A tall cabinet door turns on two pins, one at its foot and one at its head. The cabinet has two such doors, front and rear. Each pin runs in a leaf fixed to the corner post. The posts on the lock side have leaves too, to finish the edge. Positions are from the hinge axis.
- Post: 20 mm wide with corners of 3 mm radius, centred on the axis, front face 17 mm behind it.
- The door's edge is 20 mm wide, with a half-round nose of 10 mm radius about the axis. The leaf should continue that line.
- Pin: 7.85 mm in diameter. The upper one is put in from above, through its leaf.
- At the foot there is 6 mm between deck and door, which also holds a 1 mm washer, 16 mm across. At the head there is 6.5 mm up to the cabinet's top.
- The door weighs about 4 kg and rests on the washer.
- Pushed against its stop, the open door loads the lower pin with 450 N sideways.
- 4,000 a year, for indoor use.

One flat shape can serve all eight places, so the leaf has no left or right and no top or bottom. It is laser cut from 5 mm S235 steel. The bore is then reamed, and the leaf is welded by its square end and powder coated with the bore masked.

The outline repeats the door's edge: 20 mm wide, with a 10 mm nose about the axis, and straight sides back to the post 17 mm behind. The 16 mm washer lies fully on it.

The thickness comes from the foot, where 6 mm less the washer leaves 5 mm. At the head, 1.5 mm then stays free over the door.

The bore is 8 mm and goes right through, so the upper pin can pass from above. It gives the pin 0.15 mm of play.

At the weld the side load gives 450 x 17 = 7,650 N mm. The post's rounded corners leave 14 mm of flat face to weld to. Over 5 x 14²/6 = 163 mm³ that is 47 MPa.

CAD program (FreeCAD, mm):

```python
"""Hinge leaf."""

import FreeCAD as App
import Part
from FreeCAD import Vector

DEPTH = 1070
FRONT_Y = -DEPTH / 2
POST_W = 20
POST_D = 25
OPENING_Y = 483  # half the clear length between the posts
STILE_W = POST_W
HINGE_Y = FRONT_Y + STILE_W / 2
PIN_D = 8
LEAF_T = 5


def nose(back):
    """The outline of an edge strip about its nose's axis."""
    r = STILE_W / 2
    arc = Part.Arc(Vector(-r, 0, 0), Vector(0, -r, 0), Vector(r, 0, 0)).toShape()
    sides = Part.makePolygon([
        Vector(r, 0, 0),
        Vector(r, back, 0),
        Vector(-r, back, 0),
        Vector(-r, 0, 0),
    ])
    return Part.Face(Part.Wire([arc] + sides.Edges))


def make_hinge_leaf():
    """It has the edge strip's outline, and its square end is welded to the post."""
    outline = nose(-OPENING_Y - POST_D - HINGE_Y)
    leaf = outline.extrude(Vector(0, 0, LEAF_T))
    return leaf.cut(Part.makeCylinder(PIN_D / 2, LEAF_T))


result = make_hinge_leaf()
Part.show(result)
```
